The roller housing that guides a gantry's lifting ram is open at both ends. Design the cover for one of them, which also holds a limit sensor. We build 24 a year.

Datum: top of the housing, in the middle. Two cheeks, 340 mm high and 20 thick, stand with their inner faces 202 mm apart. Their edges have M8 threads at x = ±111, 90 and 300 mm down. Nuts of the edge rollers lie behind the cover and need checking now and then.

The sensor weighs 0.15 kg. Its centre is 45 mm down and 100 mm out, on the left in one housing and on the right in the next; two M5 x 10 screws, 54 mm apart vertically, pass its 5 mm ears. The housing's solid wall lies right behind them. Oil drips here.

The cover has to come off so that the rollers' nuts can be checked, so it is a flat plate on four screws, 242 mm wide, flush with the cheeks' outer faces. At 320 mm high it reaches 20 mm past the lower screws.

The sensor's screws fix the thickness. They stand over the housing's wall, where nothing may stick out behind. An M5 x 10 screw leaves 5 mm below the sensor's ear, and a 6 mm plate takes that in full.

I tap the sensor's pair of holes on both sides, at x = ±100, so that one cover suits both housings. The M8 holes are 9 mm, for clearance.

It is laser-cut from S235, then drilled and tapped. Zinc plating with yellow passivation protects it, as paint would fill the threads.

The model, in FreeCAD:

```python
"""Tall end cover."""

import FreeCAD as App
import Part
from FreeCAD import Vector

CLEAR = {3: 3.4, 4: 4.5, 5: 5.5, 6: 6.6, 8: 9, 10: 11, 12: 13.5, 16: 17.5, 20: 22, 24: 26}


def grid(xs, ys):
    return [(x, y) for x in xs for y in ys]


FLAG_X = -100
CHEEK_X = 101
CHEEK_T = 20
CHEEK_MID = CHEEK_X + CHEEK_T / 2
COVER_T, COVER_DOWNS, COVER_HS, PROX_AT, PROX = 6, (90, 300), {"Short": 165, "Tall": 320}, 45, (40, 75, 27)


def holes(piece, d, points, top, depth):
    """Holes from a plane into the piece that is being built."""
    return piece.cut([Part.makeCylinder(d / 2, depth, Vector(x, y, top - depth)) for x, y in points])


def shifted(points, x=0, y=0):
    return [(a + x, b + y) for a, b in points]


def cover_screws(kind):
    return grid((-CHEEK_MID, CHEEK_MID), [-down for down in COVER_DOWNS if down < COVER_HS[kind]])


PROX_SCREWS = [(0, -PROX[2]), (0, PROX[2])]
kind = "Tall"

cover = Part.makeBox(2 * (CHEEK_X + CHEEK_T), COVER_HS[kind], COVER_T, Vector(-(CHEEK_X + CHEEK_T), -COVER_HS[kind], 0))
cover = holes(cover, CLEAR[8], cover_screws(kind), COVER_T, COVER_T)
if kind == "Tall":
    cover = holes(cover, 5, [point for side in (-1, 1) for point in shifted(PROX_SCREWS, side * FLAG_X, -PROX_AT)], COVER_T, COVER_T)

result = cover
Part.show(result)
```
